- Job: close the foot of a vacuum bottle's outer wall, and provide the opening through which the bottle is pumped out and sealed.
- Outer wall: 304 sheet, 0.4 mm. Its foot is closed around this part to a bore of 70.98 mm, from 17 to 25 mm above the table, and tucks in below at 30° from the axis. Gas-tight joint.
- Seal: a solder-glass rod, 2 mm thick and 9 mm long. The bottle stands upside down in a vacuum furnace at about 600 °C. The rod must leave the opening free until it melts.
- Getter: a disc of 8 × 2 mm, welded to a flat place inside.
- Above: the drink vessel's floor at 15 mm, flat to 7 mm radius, then rising.
- Below: a protective cup whose floor is at 1.4 mm.
- Load: 1 bar from below.
- 100,000 a year.

The furnace and the gas-tight weld call for the wall's own metal, 304 at 0.4 mm. One draw forms the dish and dimple, and the hole is pierced afterwards so that it stays round.

The floor bulges down towards the air, with its lowest face 5 mm above the table, and rises by a cone to the wall. That wall is 70.98 mm across and reaches 24.5 mm, so it also stiffens the foot closed around it. Its lower corner follows the 30° tuck.

In the centre, a dimple 15 mm wide rises 2 mm to a 2 mm hole. Upside down, the 9 mm rod rests by its ends on the dimple's slopes, 0.5 mm clear of the hole, so gas can leave. Melted, the glass runs to the middle and stays inside the dimple.

Between the dimple and the cone is a flat ring, from about 8 to 16 mm radius, just wide enough for the getter.

The model, in FreeCAD:

```python
"""Outer bottom."""

import math
import FreeCAD as App
import Part
from FreeCAD import Vector

SHEET = 0.4  # one gauge of stainless tube and strip
GRIP = 0.04  # radial interference of the protective cup on the outer wall's foot
SLOPE = 30  # of the outer wall's tuck, from the axis
SLANT = math.tan(math.radians(SLOPE))
BASE_R, BASE_H = 36.25, 25.5
FOOT_R, FOOT_Z = BASE_R - SHEET + GRIP, 16.5  # the outer wall's foot, on which the protective cup is pressed
TUCK_EDGE = 2
DISH_Z, DISH_R, DISH_RISE = 5, 17, 6.5  # the outer bottom, dished against the air's pressure
DISH_WALL_R, DISH_WALL_Z = FOOT_R - SHEET, FOOT_Z + SHEET * math.tan(math.radians(SLOPE / 2))
DIMPLE_R, DIMPLE_MOUTH_R, DIMPLE_H, PORT_D = 3.5, 7.5, 2, 2
OUTER_BOTTOM = [
    (0, DISH_Z + DIMPLE_H, 0),
    (DIMPLE_R, DISH_Z + DIMPLE_H, 2),
    (DIMPLE_MOUTH_R, DISH_Z, 2),
    (DISH_R, DISH_Z, 4),
    (DISH_WALL_R - (DISH_WALL_Z - DISH_Z - DISH_RISE) * SLANT, DISH_Z + DISH_RISE, 4),
    (DISH_WALL_R, DISH_WALL_Z, TUCK_EDGE),
    (DISH_WALL_R, BASE_H - 1, 0),
]


def skin(rows, inset=0):
    """The straight runs of the line through the rows, between its rounded corners."""
    points = [Vector(x, 0, z) for x, z, _ in rows]
    ways = [(b - a).normalize() for a, b in zip(points, points[1:])]
    trims = [r * math.tan(a.getAngle(b) / 2) for (_, _, r), a, b in zip(rows[1:], ways, ways[1:])]
    trims = [0, *trims, 0]
    runs = []
    for i, way in enumerate(ways):
        shift = Vector(-way.z, 0, way.x) * inset
        start = points[i] + way * trims[i] + shift
        end = points[i + 1] - way * trims[i + 1] + shift
        runs.append((start, end))
    return runs


def tangent_arc(start, way, end):
    """The arc from start to end that sets out along the way."""
    chord = end - start
    length = chord.Length
    along = chord * (1 / length)
    middle = start + (way + along) * (length / (2 * (1 + way.dot(along))))
    return Part.Arc(start, middle, end).toShape()


def trace(runs):
    """Draw the runs, joined by tangent arcs, from the start of the first."""
    edges = [Part.LineSegment(*runs[0]).toShape()]
    for (a, b), (start, end) in zip(runs, runs[1:]):
        edges.append(tangent_arc(b, (b - a).normalize(), start))
        edges.append(Part.LineSegment(start, end).toShape())
    return edges


def pressing(rows):
    """A round wall of sheet, which lies to the left of its skin."""
    outer = skin(rows)
    inner = [(end, start) for start, end in reversed(skin(rows, SHEET))]
    edges = trace(outer)
    edges.append(Part.LineSegment(outer[-1][1], inner[0][0]).toShape())
    edges += trace(inner)
    edges.append(Part.LineSegment(inner[-1][1], outer[0][0]).toShape())
    profile = Part.Face(Part.Wire(edges))
    return profile.revolve(Vector(0, 0, 0), Vector(0, 0, 1), 360)


port = Part.makeCylinder(PORT_D / 2, BASE_H)

result = pressing(OUTER_BOTTOM).cut(port)
Part.show(result)
```
